A chain idler, a sprocket on a 6202 bearing 11 mm wide whose inner ring is about 21 mm across its shoulder, has to stand off a steel plate at the right height and hold its setting under 3 kN across its axis. An M10 screw clamps it through a 10.5 mm slot; the plate has right-angled grooves across the slot, 2 mm apart and 0.8 deep, and from the plane where the crests of a mating toothed face come to rest in them, the middle of chain and bearing lies at 13.4 mm, while the chain, 17 mm wide, bends round the screw's axis with its inner edge at a radius of 18.6. It works in grease and dust, and 1,000 are needed a year.

Height comes first: 13.4 mm less half the bearing's width gives a length of 7.9 mm. The piece is turned from C45 bar with a 10.5 mm bore, and its foot is then serrated on a mill.

The load tips it with 3 kN × 13.4 mm = 40 N m. A wide foot resists that: at 17 mm radius, 2.4 kN of clamping keeps it down. The grooves' sloping flanks ask for up to 3 kN more, and an M10 screw gives the sum easily. The foot is 34 mm across because the chain's inner edge passes 1.6 mm outside it.

Grooves of 2 mm pitch in the foot lock into the plate's, so teeth hold the setting and not friction alone.

Above the 5 mm foot a 28 mm stem ends 1.5 mm short of the bearing. Only a 21 mm nose goes on, and it touches the inner ring without rubbing on the seal.

The part in CadQuery (millimetres):

```python
"""Short spacer."""

import cadquery as cq

SHEET = 3
TOOTH_W = 7
SMALL_L = 24
RING_T = 2
PIVOT_BEARINGS = (-1, 40)
PIVOT_FLOAT = 0.3  # the pivot shaft's collar is so much longer than the housing's shoulder: the end float of the NJ205 pair
RAIL_HUB_Z = PIVOT_BEARINGS[0] - PIVOT_FLOAT - RING_T
IDLER_BEARING = (15, 35, 11)
IDLER_HEAD = (21, 2.5)
DOUBLER_W, DOUBLER_T, SERRATION_PITCH, SERRATION_DEPTH = 54, 8, 2, 0.8  # serrated plates behind the rails' slots

CHAIN_Z = RAIL_HUB_Z - SMALL_L + TOOTH_W / 2
IDLER_W = IDLER_BEARING[2]
SPACER_BORE, SPACER_STEM = 10.5, 28
DOUBLER_SEAT = DOUBLER_T + SERRATION_PITCH / 2 - 2 * SERRATION_DEPTH  # where the foot's crests stand when the flanks bear
SHORT_SPACER = (34, 5, -SHEET - DOUBLER_SEAT - CHAIN_Z - IDLER_W / 2)  # across the foot, its thickness, and length


def spacer_profile(foot, thick, length):
    """The wide foot spreads the chain's moment over the wall; the nose touches only the bearing's inner ring."""
    bore, stem, nose = SPACER_BORE / 2, SPACER_STEM / 2, IDLER_HEAD[0] / 2
    return [
        (bore, 0),
        (foot / 2 - 0.5, 0),
        (foot / 2, 0.5),
        (foot / 2, thick),
        (stem, thick),
        (stem, length - 1.5),
        (nose, length - 1.5),
        (nose, length),
        (bore, length),
    ]


def serrations(grooves):
    """Right-angled grooves along x, in the face at z = 0."""
    vees = cq.Workplane("YZ")
    for y in grooves:
        vees = vees.polyline([(y - SERRATION_DEPTH, 0), (y + SERRATION_DEPTH, 0), (y, SERRATION_DEPTH)]).close()
    return vees.extrude(DOUBLER_W, both=True)


def foot_grooves(foot):
    count = 2 * int(foot / 2 / SERRATION_PITCH + 1)
    return [(k - (count - 1) / 2) * SERRATION_PITCH for k in range(count)]


def make_rail_spacer(foot, thick, length):
    return (
        cq.Workplane("XZ")
        .polyline(spacer_profile(foot, thick, length))
        .close()
        .revolve(360, (0, 0, 0), (0, 1, 0))
        .cut(serrations(foot_grooves(foot)))
    )


result = make_rail_spacer(*SHORT_SPACER)
```
